Each upper track roller on a carrier slides up and down the aluminium hull wall to tension its track, and is then clamped. This part guides it. Heights count from the part's lower end, which stands on a jack block; depths count from the wall.

- A slide nut, 25 wide, 28 high and 9.53 thick, tapped M12, sits behind the guide and must not turn.
- The roller axle's 44 mm flange clamps against the guide's outer face.
- Axle heights from 25 to 140 mm.
- An M12 jack screw rises from below to lift the flange; its axis is 18 mm from the wall.
- The nut is slipped in from above.
- The roller presses down with up to 0.9 kN, 98 mm from the wall.
- The track's edge runs 23 mm from the wall.
- Mud and rain. Needed: 160 a year.

A T-shaped channel does all of this in one block. It is milled from 6061-T6 bar, 44 x 160 x 16 mm, which welds to the hull and stays 7 mm inside the track's edge.

The channel faces the wall. At 26 mm wide and 10.5 deep it lets the nut slide but not turn. It is open at the top for the nut and ends 8 mm above the rail's foot.

A 13.5 mm slot in the outer face passes the M12 stud. It runs out at the lower end, because the jack screw's near side comes within 12 mm of the wall and would otherwise hit the face.

The lips beside the slot are 5.5 mm thick. The roller's load tips the flange with 0.9 kN x 82 mm = 74 Nm. Over the flange's 22 mm radius the stud pulls 3.4 kN, or 11 MPa of shear in two lips 28 mm long, before the clamping force.

The model, in build123d:

```python
"""Roller rail: y points up from its lower end, and z out from the wall. ROLLER_TRAVEL, JACK_Z and RAIL_Z are heights above the ground; the rail's lower end lies at RAIL_Z."""

from build123d import *

CLEAR = {4: 4.5, 5: 5.5, 6: 6.6, 8: 9, 10: 11, 12: 13.5}  # clearance holes
ROLLER_TRAVEL = (265, 380)  # sets the path of the 2400 track from 2394 to 2435
JACK_Z = 216
JACK_BLOCK = (30, 40, 24)
ROLLER_RAIL, RAIL_CHANNEL, RAIL_END = (44, 160, 16), (26, 10.5, 6.5), 8  # the channel's width, depth and corners
RAIL_Z = JACK_Z + JACK_BLOCK[2]

(width, length, height), (channel, depth, corner), slot = ROLLER_RAIL, RAIL_CHANNEL, CLEAR[12]
with BuildPart() as rail:
    Box(width, length, height, align=(Align.CENTER, Align.MIN, Align.MIN))
    with BuildSketch():
        with Locations((0, RAIL_END + length)):
            RectangleRounded(channel, 2 * length, corner)
    extrude(amount=depth, mode=Mode.SUBTRACT)
    with BuildSketch(Plane.XY.offset(height)):
        SlotCenterToCenter(2 * (ROLLER_TRAVEL[1] - RAIL_Z), slot, rotation=90)
    extrude(amount=depth - height - 0.5, mode=Mode.SUBTRACT)

result = rail.part
```
